- Needed: a removable lower stop for a rail that slides along a moulded rib. It goes on from the front by hand and is levered off to let the rail leave.
- Rib, measured from its front face (y 0) and the adapter's middle: x 17 to 23. Holes in the front are 2 mm wide, 7.5 mm deep and 5 mm apart, at x 20.
- A groove in the rib's outer flank runs from y 5.8 to 8, down to x 21.8. A deck lies at y 8.
- The rail's end spans x 15 to 27 and y -2.5 to 7.8.
- Worst load: 59 N along the rib, from a 1.2 kg breaker at 5 g with the rail's screw out.
- 30,000 a year, for a switch cabinet at -25 to +55 °C; flame class V0.

The stop has to carry load along the rib yet come off by hand, so I give those two duties to different features.

Three pegs, 1.9 mm across and 6 mm long, stand in the rib's holes. They share 59 N over 8.5 mm², or 7 MPa in shear. The clip sits astride the rib and is 15 mm long.

The outer leg only keeps the clip on. It is 1.1 mm thick and 7.7 mm long, and ends in a barb that reaches 0.8 mm into the groove. Snapping over the rib strains it by about 1.5 x 1.1 x 0.8 / 7.7² = 2.2 %, or a little more with the grip ribs. That asks for unfilled PA6 V0 rather than a glass-filled grade. A sloping lead-in opens the leg.

It is injection moulded. Two slides meet in the channel behind the barb, so the channel widens slightly toward both ends. Three grip ribs stand on the leg, and a finger projects 10 mm from the front.

The part in OpenSCAD (millimetres):

```openscad
// Side clip. Device stop astride the rib: three pegs stand in the holes, and the outer leg snaps into the groove.

$fn = 96;

DRAFT = 0.5;
WALL = 2;
HALF = 27;
DECK = 8;
RIB_IN = 17;
RIB_OUT = 23;
RIB_X = 20;
GROOVE_X = 21.8;
GROOVE_Y = 5.8;
PITCH = 5;
PILOT_D = 2;
CLIP_H = 15;
CLIP_IN = 14.9;
CLIP_OUT = 26.4;
CLIP_LEG = 25.3;
CLIP_FACE = -5;
GRIP_Y = 6.5;
GRIP_PITCH = 4.5;
eps = 0.01;

// Extrudes a centred rectangle up from z = 0, with draft; over continues it below.
module pull(size, length, angle = DRAFT, over = 0) {
    low = size + [1, 1] * 2 * over * tan(angle);
    high = size - [1, 1] * 2 * length * tan(angle);
    translate([0, 0, -over])
        linear_extrude(length + over, scale = [high[0] / low[0], high[1] / low[1]])
            square(low, center = true);
}

// A pad or pocket that spans xs and zs at y0 and narrows toward y1.
module block(xs, zs, y0, y1, angle = DRAFT, over = 0) {
    translate([(xs[0] + xs[1]) / 2, y0, (zs[0] + zs[1]) / 2])
        rotate([y1 < y0 ? 90 : -90, 0, 0])
            pull([xs[1] - xs[0], zs[1] - zs[0]], abs(y1 - y0), angle, over);
}

// Round peg along +y that narrows toward its tip.
module pin(place, length, d, taper) {
    translate(place) rotate([-90, 0, 0]) translate([0, 0, -eps])
        cylinder(h = length + eps, r1 = d / 2 + eps * tan(taper), r2 = d / 2 - length * tan(taper));
}

// Sloping flank from the inner edge to x at the front face.
module flank(x) {
    polygon([
        [CLIP_IN, 0],
        [CLIP_IN, 1.1 * CLIP_FACE],
        [CLIP_IN + 1.1 * (x - CLIP_IN), 1.1 * CLIP_FACE]
    ]);
}

// Tapered outline that hangs from y = 0, with a rounded tip.
module finger_profile(width, length, angle, r) {
    x = width / 2 - (length - r) * tan(angle) - r / cos(angle);
    hull() {
        translate([-width / 2, 0]) square([width, eps]);
        for (side = [-1, 1])
            translate([side * x, r - length]) circle(r);
    }
}

module finger(xs, zs, y, length, angle, r) {
    translate([(xs[0] + xs[1]) / 2, y, (zs[0] + zs[1]) / 2])
        intersection() {
            linear_extrude(2 * (zs[1] - zs[0]), center = true)
                finger_profile(xs[1] - xs[0], length, angle, r);
            rotate([0, 90, 0])
                linear_extrude(2 * (xs[1] - xs[0]), center = true)
                    finger_profile(zs[1] - zs[0], length, angle, r);
        }
}

difference() {
    hull()
        for (y = [CLIP_FACE, DECK - 0.1])
            block([CLIP_IN, CLIP_OUT], [-CLIP_H / 2, CLIP_H / 2], GRIP_Y, y);

    // Inner leg under a sloping flank, seat on the rib, and barb
    linear_extrude(2 * CLIP_H, center = true) {
        polygon([
            [RIB_IN, 0],
            [RIB_OUT - 0.8, 0],
            [RIB_OUT - 0.8, GRIP_Y],
            [RIB_OUT + 0.2, DECK],
            [RIB_IN - 0.1, DECK]
        ]);
        flank(RIB_IN + 1);
    }
    linear_extrude(CLIP_H - 3, center = true)
        flank(RIB_IN + 1.4);
    translate([(GROOVE_X + CLIP_LEG) / 2, GROOVE_Y + 0.1 - 7.7 / 2, 0])
        for (turn = [0, 180])
            rotate([turn, 0, 0])
                pull([CLIP_LEG - GROOVE_X, 7.7], CLIP_H / 2 + eps, -DRAFT, eps);

    // Front pockets
    block([20.4, 24.8], [-5.9, 5.9], CLIP_FACE, CLIP_FACE + WALL, over = eps);
    block([24, 25.3], [-1.5, 1.5], CLIP_FACE, CLIP_FACE + WALL, over = eps);
}

// Pegs
for (k = [-1, 0, 1])
    pin([RIB_X, 0, k * PITCH], 6, PILOT_D - 0.1, DRAFT);

// Finger between the front pockets, and grip ribs
block([RIB_X, 24], [-1.5, 1.5], CLIP_FACE + WALL, CLIP_FACE, angle = 0, over = eps);
finger([21.4, 24], [-1.5, 1.5], CLIP_FACE, 10, 2, 0.5);
for (k = [-1, 0, 1])
    translate([0, 0, k * GRIP_PITCH])
        block([CLIP_LEG + 0.3, HALF], [-1.4, 1.4], GRIP_Y, -2, angle = 4);
```
